A propeller 340 mm in diameter runs in a round duct built from two half rings. This is the half that faces the robot's body, and a motor cable enters through it.

Datum: the front edge; angles from the middle of the half ring.

- It stands between a 4 mm front plate and a 3 mm rear ring, 71 mm apart. Both have 360 mm openings and are joined to its edges.
- The other half meets it at ±90°. Strips outside bridge the joints with 4 mm rivets, 7° from each joint, 22 and 54 mm from the front edge.
- The cable's grommet fits a 14 mm hole in 1.5 mm sheet, at +50°, 12 mm from the front edge. A second grommet, with a 10 mm bore, fills a like hole at −50°, the low side, and keeps fingers out. Water must not stand in the duct, whose axis is level and whose lowest line is the joint at −90°.
- It helps carry the rear ring and guard, about 0.3 kg.
- Outdoors; 100 a year.

The duct is a cylinder of constant height, so a flat strip can be laser-cut with all its holes and then rolled. It is 5052, 1.5 mm thick as the grommet asks, which also welds to both plates. Paint follows after welding.

The inside radius is 180 mm, flush with the openings in the plates, and leaves 10 mm at the propeller's tips. The height is the full 71 mm.

The arc is 179.8° rather than 180°. That leaves about 0.6 mm at each joint, so rolling scatter doesn't make the halves clash before the splice strips go on.

Four 4.2 mm rivet holes lie at ±83°. The cable hole and its twin are both 14 mm and lie at ±50°. The part is therefore symmetrical about its middle and fits a cage on either side of the robot. The lower hole must have its grommet before the propeller runs, as a finger passes through 14 mm and can reach the blades.

The lower hole doesn't drain the duct: it lies 180 × (1 − sin 50°) = 42 mm above the lowest line. Water runs out over the edges of the two openings, which are flush with the duct and hold none back.

The model, in CadQuery:

```python
"""Inner duct."""

import math
import cadquery as cq

RIVET_HOLE = 4.2
DUCT_R = 180
DUCT_T = 1.5
DUCT_DEPTH = 71
DUCT_ARC = 179.8
RIVET_ANGLE = 7
RIVET_Z = (22, 54)
LEAD_HOLE, LEAD_ANGLE, LEAD_Z = 14, 50, 12  # lead above, its twin below
UP = (0, 0, 1)
BOTH = (1, -1)


def polar(radius, angle):
    return radius * math.cos(math.radians(angle)), radius * math.sin(math.radians(angle))


def radial(angle, radius, z):
    return cq.Plane((*polar(radius, angle), z), UP, (*polar(1, angle), 0))


rivet_angle = 90 - RIVET_ANGLE

strip = (
    cq.Workplane("XZ")
    .moveTo(DUCT_R, 0)
    .rect(DUCT_T, DUCT_DEPTH, centered=False)
    .revolve(DUCT_ARC, (0, 0), (0, 1))
    .rotate((0, 0, 0), UP, -DUCT_ARC / 2)
)

for side in BOTH:
    for z in RIVET_Z:
        rivet = cq.Workplane(radial(side * rivet_angle, DUCT_R, z)).circle(RIVET_HOLE / 2)
        strip = strip.cut(rivet.extrude(2 * DUCT_T, both=True))
    lead = cq.Workplane(radial(side * LEAD_ANGLE, DUCT_R, LEAD_Z)).circle(LEAD_HOLE / 2)
    strip = strip.cut(lead.extrude(2 * DUCT_T, both=True))

result = strip
```
